- Job: rear half of the streamlined cover under a cargo drone's box. It closes the bay in flight and is the foot on which the lowered box stands.
- Datum: middle of the box's underside, y aft, z down. The box is 386 mm wide and ends at y 295.
- The front half of the cover meets it at y 8, where the cover is about 545 mm wide and 58 mm deep.
- The box has 3.2 mm holes at x ±120, y 16 and y 255. A strap 26 mm wide and 4.8 mm thick, with the same holes, crosses under it at y 255.
- The bay opening is 408 mm wide and ends at y 303. On the centre line the fuselage's outline, carried on across the opening, lies at z 33 at y 150, and at z 10 at y 348. The cover must not touch it.
- Load: box and cargo, 44 kg, possibly all on this half.
- Outdoors, rain, rough ground. 20 a year.

The cover has to be a smooth shell in the air and a foot on the ground. Its double curve, ribs and screw posts make one piece in PA12 printed from powder, and 20 a year doesn't justify a mould.

The wall is 4 mm. By itself it would flex under 430 N, so a grid of 2.2 mm ribs, about every 60 mm both ways out to x ±180, leads the ground's push up into the box floor and strap. Ribs and posts are relieved for the strap. The front rib is also the face that is bonded to the other half.

Rough ground sets the wall and the ribs' pitch. With a keel and end ribs alone, a 2.2 mm wall would be bare for 245 mm on either side of the keel. Reckoned as a clamped plate, it would bear about 0.75 x 430 / 2.2² = 67 MPa when a stone there takes the whole load, and PA12 breaks at about 48 MPa. Between the close ribs, the 4 mm wall bears about 0.75 x 430 / 4² = 20 MPa. It is as thick outside the ribs, where a stone takes little more than half the load, as the box tips. Wall and ribs add about 0.7 kg. Notches at the feet of the ribs' crossings open 6 mm into each cell, and lead the rain to the drain holes.

The load can stand on the front half as well, so its designer is asked for the same wall and ribs, and for a bonded face that also reaches x ±180.

Four 14 mm posts stand under the box's holes, with 2.3 mm pilots for self-tapping screws driven from inside the box. The upper edge follows the fuselage at a distance of 1 mm, so the pan closes the bay without rubbing. Two 6 mm holes beside the keel let rain out.

The model, in FreeCAD:

```python
"""Rear belly pan.

Here z points up, and heights count from the fuselage's widest line: the brief's datum lies at (0, 140, -188).
"""

import math

import FreeCAD as App
import Part
from FreeCAD import Vector

NOSE_Y, TAIL_Y = -820, 1010  # the tail end
WIDTH, CROWN, BELLY = (404, 80, 3.1, 2.3), (275, 80, 1.7, 2.8), (251, -350, 2.6, 2.0)
RIM_BOND = 0.09
PAN_ROWS = ((-195, 215, 222), (-165, 262, 258), (-60, 264, 254), (60, 274, 248), (170, 304, 246), (290, 314, 246), (390, 302, 236), (452, 272, 224), (488, 200, 178))  # station, half width, depth
PAN_FULL, PAN_WALL, PAN_SPLIT, PAN_GAP = 3.6, 2.2, 148, 1  # PAN_WALL is the ribs' thickness
PAN_SKIN, PAN_RIB, PAN_NOTCH = 4, 60, 14  # the outer wall, thick enough for a stone; the ribs' pitch; the notches at their crossings
PAN_POST_X, PAN_POST_D, PAN_DRAIN_Y, DRAIN_D = 120, 14, (-60, 250), 6
CARGO = (386, 590, 338)
CARGO_Y = 140
CARGO_Z = -188
STRAP_W = 26
STRAP_T = 4.76
STRAP_PITCH = 510
TAPPING_PILOT = 2.3


def polar(radius, angle):
    return radius * math.cos(math.radians(angle)), radius * math.sin(math.radians(angle))


def pair(pitch, x=0, y=0, angle=0):
    """Two points a pitch apart, about (x, y)."""
    u, v = polar(pitch / 2, angle)
    return [(x - u, y - v), (x + u, y + v)]


def slab(x, y, z):
    """A box between pairs of coordinates."""
    return Part.makeBox(x[1] - x[0], y[1] - y[0], z[1] - z[0], Vector(x[0], y[0], z[0]))


def drill(x, y, diameter, depth):
    """A hole's cylinder, down from the cargo box's underside."""
    return Part.makeCylinder(diameter / 2, depth, Vector(x, y, CARGO_Z - depth))


def girth(line, y, inset=0):
    """Half width, crown or belly of the fuselage at a station, so far under its skin."""
    size, at, fore, aft = line
    u, power = ((at - y) / (at - NOSE_Y), fore) if y < at else ((y - at) / (TAIL_Y - at), aft)
    return size * math.sqrt(max(1 - u ** power, 0)) - inset


def spline(points, start, end):
    """A cubic spline through points at the parameters 0, 1, 2..., with its end derivatives given."""
    last = len(points) - 1
    slopes = [start] + [Vector()] * (last - 1) + [end]
    for _ in range(40):  # settles the slopes for an even curvature
        for i in range(1, last):
            slopes[i] = ((points[i + 1] - points[i - 1]) * 3 - slopes[i - 1] - slopes[i + 1]) * 0.25
    poles = [points[0], points[0] + start * (1 / 3)]
    for i in range(1, last):
        poles.append(points[i] * 2 - points[i + 1] + (slopes[i] * 2 + slopes[i + 1]) * (1 / 3))
    poles += [points[last] - end * (1 / 3), points[last]]
    curve = Part.BSplineCurve()
    curve.buildFromPolesMultsKnots(poles, [4] + [1] * (last - 1) + [4], [float(i) for i in range(last + 1)], False, 3)
    return curve.toShape()


def arch(y, width, height, full=2, steps=10):
    """Half an oval across the fuselage, from its left end to its right."""
    turns = [polar(1, 180 * k / steps) for k in range(steps + 1)]
    reach = [(abs(c) ** full + abs(s) ** full) ** (-1 / full) for c, s in turns]
    points = [Vector(width * c * r, y, height * s * r) for (c, s), r in zip(turns, reach)]
    rise = height * math.pi / steps
    return spline(points, Vector(0, 0, rise), Vector(0, 0, -rise))


def hull(inset=0):
    """The fuselage so far under its skin."""
    sections = []
    for k in range(23):
        y = (NOSE_Y + TAIL_Y) / 2 - polar((TAIL_Y - NOSE_Y) / 2, 2 + 8 * k)[0]
        width = girth(WIDTH, y, inset)
        sections.append(Part.Wire([arch(y, width, way * girth(line, y, inset)) for way, line in ((1, CROWN), (-1, BELLY))]))
    return Part.makeLoft(sections, True, False, False, 8)


def pan_body(wall):
    sections = []
    for k, (y, width, depth) in enumerate(PAN_ROWS):
        y += wall * ((k < 2) - (k > len(PAN_ROWS) - 3))
        oval = arch(y, width - wall, wall - depth, PAN_FULL, 12)
        sections.append(Part.Wire([oval, Part.makeLine(oval.Vertexes[-1].Point, oval.Vertexes[0].Point)]))
    return Part.makeLoft(sections, True, False, False, 8)


STRAPS_Y = [y for y, _ in pair(STRAP_PITCH, CARGO_Y)]
PAN_RIBS_X = [PAN_RIB * k for k in range(-3, 4)]
PAN_RIBS_Y = [PAN_SPLIT + (STRAPS_Y[1] - PAN_SPLIT) * k / 4 for k in (1, 2, 3, 4)]  # behind the bonded rib; only this half's are drawn
PAN_POSTS = [(x, y) for y in (PAN_SPLIT + (PAN_POST_D + PAN_WALL) / 2, STRAPS_Y[1]) for x in (PAN_POST_X, -PAN_POST_X)]


def pan_depth(x, y):
    """Depth of the pan's outside at a place, reckoned straight from row to row."""
    (start, *fore), (end, *aft) = next(rows for rows in zip(PAN_ROWS, PAN_ROWS[1:]) if y <= rows[1][0])
    width, depth = (a + (b - a) * (y - start) / (end - start) for a, b in zip(fore, aft))
    return depth * (1 - abs(x / width) ** PAN_FULL) ** (1 / PAN_FULL)


def pan_ribs():
    """The lowered box stands on the pan: a grid of ribs leads the ground's push into its straps and floor. They run down past the wall"""
    notches = [(x, y, 2 * PAN_SKIN - pan_depth(x, y)) for x in PAN_RIBS_X for y in PAN_RIBS_Y if (x, y) not in PAN_POSTS]
    across, height = (PAN_RIBS_X[0], PAN_RIBS_X[-1]), (CARGO_Z - 100, CARGO_Z)
    parts = [slab((x - PAN_WALL / 2, x + PAN_WALL / 2), (PAN_SPLIT, STRAPS_Y[1]), height) for x in PAN_RIBS_X]
    parts += [slab(across, (y - PAN_WALL / 2, y + PAN_WALL / 2), height) for y in PAN_RIBS_Y]
    parts.append(slab(across, (PAN_SPLIT - PAN_WALL, PAN_SPLIT + PAN_WALL), height))  # the halves are bonded here
    parts += [drill(x, y, PAN_POST_D, 100) for x, y in PAN_POSTS]
    ribs = parts[0].multiFuse(parts[1:]).removeSplitter()

    reach, half_strap, half_notch = CARGO[0] / 2, STRAP_W / 2 + 1, PAN_NOTCH / 2
    ribs = ribs.cut([slab((-reach, reach), (y - half_strap, y + half_strap), (CARGO_Z - STRAP_T, CARGO_Z)) for y in STRAPS_Y])
    ribs = ribs.cut([slab((x - half_notch, x + half_notch), (y - half_notch, y + half_notch), (z - 100, z)) for x, y, z in notches])  # they lead rain to the drain holes
    return ribs.removeSplitter()


def belly_pan():
    outer, room = pan_body(0), pan_body(PAN_SKIN).cut(pan_ribs())  # the ribs stay standing in the hollow
    bay = slab((PAN_RIBS_X[0] - 10, PAN_RIBS_X[-1] + 10), (PAN_SPLIT - 10, STRAPS_Y[1] + 15), (-300, 0))  # here the ribs reach up past the fuselage's outline
    pan = outer.cut(room).cut(hull(-PAN_GAP).cut(bay))
    holes = [drill(x, y, TAPPING_PILOT, 18) for x, y in PAN_POSTS]
    holes += [drill(x, y, DRAIN_D, 100) for y in PAN_DRAIN_Y for x, _ in pair(2 * DRAIN_D)]
    return pan.cut(holes)


stations = (PAN_SPLIT + RIM_BOND / 2, PAN_ROWS[-1][0])

whole = belly_pan()
half = whole.common(slab((-400, 400), stations, (-400, 0)))  # in two halves, for the printer's room

result = half.removeSplitter()
Part.show(result)
```
